Behind the wheels, the shell of our robotic mower ends too high above the grass. A separate strip round the tail closes the gap and takes the scrapes, so that it can be replaced without the shell.

It lies against the outside of the shell's lip, which runs from 80 to 111 mm above the ground and is 2.8 mm thick at the top and 2.1 mm at the foot. A ledge, 2.8 mm deep, overhangs it at the top. Seen from above, the lip is a smooth curve. From the drive axle and the midline it passes through (229, 0), (219, 118), (186, 196) and (161, 220) mm, the same on both sides, and leans inward by 0.7° toward its foot.

The strip's lower edge should be 65 to 78 mm above the ground. It must end at least 130 mm behind the axle, clear of the wheels. Kerbs, stones, sun and cold all reach it. We'll build 10,000 mowers a year.

Scrapes and knocks matter more here than gloss, so the strip is PP, which bends where a stiffer plastic would crack. It has to be an impact copolymer with a UV stabiliser, as plain PP turns brittle near 0 °C and in the sun. One moulding follows the whole tail, from one wheel arch to the other.

It is drawn straight up and down. Both faces have 0.7° of draft, and the inner one matches the lean of the shell's lip, so the strip lies against it over its full height. The wall grows from 3.3 mm at the top to 4.2 mm at the lower edge, where the knocks land. That edge is 73 mm above the ground, 7 mm below the lip it protects. The top tucks under the ledge, with its outer corner bevelled.

Each end is cut to the line of the wheel arch, about 140 mm behind the axle.

Four 6 mm push rivets, 89 mm above the ground, hold it to the lip and can be prised out for a new strip. Their 6.2 mm holes point four different ways round the curve, so they are drilled after moulding, which saves four slides.

The part in CadQuery (millimetres):

```python
"""Rear skirt."""

import math
import cadquery as cq

SIDES = (-1, 1)
LEAST_DRAFT = 0.7  # degrees, on the strip's inner and outer faces
WHEEL_R = 120
FAN_Z, FAN_EYE = 112, 100
SHELL_ROWS = [
    (0, 239, 391, 368, 341, 314, 277),
    (6, 235, 379, 355, 332, 305, 256),
    (13, 233, 351, 329, 311, 284, 228),
    (22, 233, 298, 281, 267, 242, 192),
    (34, 233, 227, 215, 220, 200, 162),
    (50, 235, 177, 168, 179, 166, 144),
    (70, 237, 149, 142, 159, 152, 142),
    (90, 238, 141, 135, 154, 152, 143),
    (108, 237, 146, 140, 156, 153, 143),
    (125, 235, 159, 153, 162, 156, 144),
    (140, 233, 177, 170, 171, 162, 147),
    (153, 232, 195, 186, 181, 170, 149),
    (165, 232, 211, 201, 191, 177, 153),
    (174, 233, 221, 210, 197, 181, 156),
    (180, 235, 226, 215, 201, 184, 159),
]
ACROSS = (0, 0.24, 0.43, 0.5, 0.57, 0.7, 0.83, 0.93, 0.985, 1)  # where a row's radii stand, as shares of its half width
CREASE_STATION, CREASE_DEPTH = 3, 1.2  # the line along the valley, where the fenders spring from the deck
LEDGE_Z = 111
SKIRT_Z = 73
LIP_OUT = 4.2
SKIRT_WALL, SKIRT_EDGE = 3.3, 1.2
RIVET_Z = 89
RIVET_D = 6
RIVET_STATIONS = (1.6, 7.05)  # along ACROSS
ARCH_R, ARCH_TOP, ARCH_FOOT, ARCH_Y = 135, 251, 142, 178


def lean(height, angle=LEAST_DRAFT):
    """How far a drafted wall moves over its height."""
    return height * math.tan(math.radians(angle))


def polar(r, angle):
    return r * math.cos(math.radians(angle)), r * math.sin(math.radians(angle))


def blend(rows, u):
    """The fair curve (a cubic B-spline) that the rows steer, at place u along them."""
    rows = [[2 * a - b for a, b in zip(rows[0], rows[1])], *rows, [2 * a - b for a, b in zip(rows[-1], rows[-2])]]
    i = min(max(int(u), 0), len(rows) - 4)
    t = u - i
    shares = ((1 - t) ** 3, 3 * t**3 - 6 * t * t + 4, -3 * t**3 + 3 * t * t + 3 * t + 1, t**3)
    return [sum(s * row[k] for s, row in zip(shares, rows[i:])) / 6 for k in range(len(rows[0]))]


def dome_point(u, v):
    """The shell's outside at row u and station v (0 on the crown, negative to the left)."""
    angle, half, crown, valley, fender, shoulder, flank = blend(SHELL_ROWS, u)
    fall = valley - crown
    radii = (crown, crown + 0.2 * fall, crown + 0.72 * fall, valley, valley + 0.35 * (fender - valley), fender, shoulder, flank, (flank + FAN_EYE) / 2, FAN_EYE)
    right = [(half * share, r) for share, r in zip(ACROSS, radii)]
    y, r = blend([(-y, r) for y, r in right[:0:-1]] + right, v + len(ACROSS) - 1)
    crease = CREASE_DEPTH * math.sin(math.radians(angle)) * max(1 - abs(abs(v) - CREASE_STATION), 0) ** 2
    x, z = polar(r - crease, angle)
    return cq.Vector(-x, y, FAN_Z + z)


STATIONS = [k / 2 for k in range(2 - 2 * len(ACROSS), 2 * len(ACROSS) - 1)]


def fair(points):
    return cq.Edge.makeSpline(points, parameters=list(range(len(points))))


def foot_point(end, v, out):
    """A place on the dome's foot, at the nose (end 0) or the tail (180), moved outward."""
    u = 0 if end == 0 else len(SHELL_ROWS) - 1
    across = (dome_point(u, v + 0.01) - dome_point(u, v - 0.01)).normalized()
    return dome_point(u, v) + cq.Vector(-across.y, across.x, 0) * (out if end == 0 else -out) - cq.Vector(0, 0, FAN_Z)


def band(levels):
    """A body on the dome's foot, through levels of (height, how far outside)."""
    outlines = []
    for z, out in levels:
        nose, tail = ([foot_point(end, v, out) + cq.Vector(0, 0, z) for v in stations] for end, stations in ((0, STATIONS), (180, STATIONS[::-1])))
        outlines.append(cq.Wire.assembleEdges([fair(nose), cq.Edge.makeLine(nose[-1], tail[0]), fair(tail), cq.Edge.makeLine(tail[-1], nose[0])]))
    return cq.Solid.makeLoft(outlines, True)


def arches():
    """Both wheel arches."""
    x, z = polar(ARCH_R, 6)
    foot = x + (ARCH_FOOT - x) * (WHEEL_R + z) / (WHEEL_R + z - SKIRT_Z)
    return (
        cq.Workplane("XZ", origin=(0, -ARCH_Y, 0))
        .moveTo(x, WHEEL_R + z)
        .threePointArc((0, ARCH_TOP), (-x, WHEEL_R + z))
        .lineTo(-foot, 0)
        .lineTo(foot, 0)
        .close()
        .extrude(ARCH_Y)
        .mirror("XZ", union=True)
    )


def outside(z):
    return LIP_OUT + SKIRT_WALL + lean(LEDGE_Z - z)


def inside(z):
    return LIP_OUT + 0.03 - lean(LEDGE_Z - z)


def rivet_holes():
    """Square to the outside of the skirt."""
    out = outside(RIVET_Z)
    holes = []
    for v in [s * station for station in RIVET_STATIONS for s in SIDES]:
        point = foot_point(180, v, out)
        outward = (foot_point(180, v, out + 1) - point + cq.Vector(0, 0, lean(1))).normalized()
        start = point + cq.Vector(0, 0, RIVET_Z) + outward
        holes.append(cq.Solid.makeCylinder((RIVET_D + 0.2) / 2, 10, start, outward * -1))
    return holes


top = LEDGE_Z - 0.1
skirt = (
    cq.Workplane(obj=band([(SKIRT_Z, outside(SKIRT_Z)), (top - SKIRT_EDGE, outside(top - SKIRT_EDGE)), (top, outside(top) - SKIRT_EDGE)]))
    .cut(cq.Workplane(obj=band([(z, inside(z)) for z in (SKIRT_Z - 1, FAN_Z)])))
    .cut(arches())
    .solids(">X")
)
for hole in rivet_holes():
    skirt = skirt.cut(cq.Workplane(obj=hole))

result = skirt
```
